Design the frame that seats a robot's face display in its cover and shields the display's edge when the robot is thrown on its back.

Datum: the cover's outer surface at the display's centre, z outward. The cover has a recess of 55.4 x 48.9 mm, corner radius 16.5, 1 deep, with an opening of 41.6 x 35.1 in its floor. The display's metal rim is 45 x 38.5, corner radius 11.3, and runs from z = 0 to 2.3. Behind it a circuit board of 41 x 34.5 passes through the opening. A clamp inside the cover pulls the display inward, and your part must pass that pull to the recess floor.

It is the most visible edge of the robot. 200 a year.

The display's pull has to cross from its rim to the recess floor, so the collar has a ledge between the two, 1 mm thick. Its opening matches the cover's, 41.6 x 35.1, and the rim rests on the 1.7 mm that this leaves all round.

Outside, a flange of 55 x 48.5 drops into the recess with 0.2 a side and stands 0.4 above the skin. From there a narrower wall rises to 2.4, just 0.1 above the display's rim, so a flat surface meets plastic first. The wall is 2.8 wide, with 0.2 of play round the rim.

I print it in PETG, flat on its back, in 0.1 mm layers because it is seen close up. The top's outer edge is rounded by 0.8 and the step to the flange by 1.1. A 0.4 chamfer leads the display in.

The model, in build123d:

```python
"""Screen collar."""

from build123d import *

slip, lead_in = 0.2, 0.4  # slip: the gap on each side of a printed fit
screen_w = 45
screen_l = 38.5
screen_r = 11.3
collar_w, collar_top_w, collar_h, collar_foot, collar_sink = 5, 3, 2.4, 0.4, 1
screen_ledge = 1.7


def nearest(shapes, *point):
    return shapes.sort_by_distance(point)[0]


def screen_outline(grow, z):
    with BuildSketch(Plane.XY.offset(z)) as outline:
        RectangleRounded(screen_w + 2 * grow, screen_l + 2 * grow, screen_r + grow)
    return outline.sketch


with BuildPart() as collar:
    extrude(screen_outline(collar_w, -collar_sink), collar_sink + collar_foot)
    extrude(screen_outline(collar_top_w, collar_foot), collar_h - collar_foot)
    fillet(collar.faces().sort_by(Axis.Z)[-1].edges(), 0.8)
    fillet(nearest(collar.edges(), screen_w / 2 + collar_top_w, 0, collar_foot), 1.1)
    extrude(screen_outline(slip, 0), collar_h, mode=Mode.SUBTRACT)
    extrude(screen_outline(-screen_ledge, 0), -collar_sink, mode=Mode.SUBTRACT)
    chamfer(collar.faces().sort_by(Axis.Z)[-1].inner_wires()[0].edges(), lead_in)

result = collar.part
```
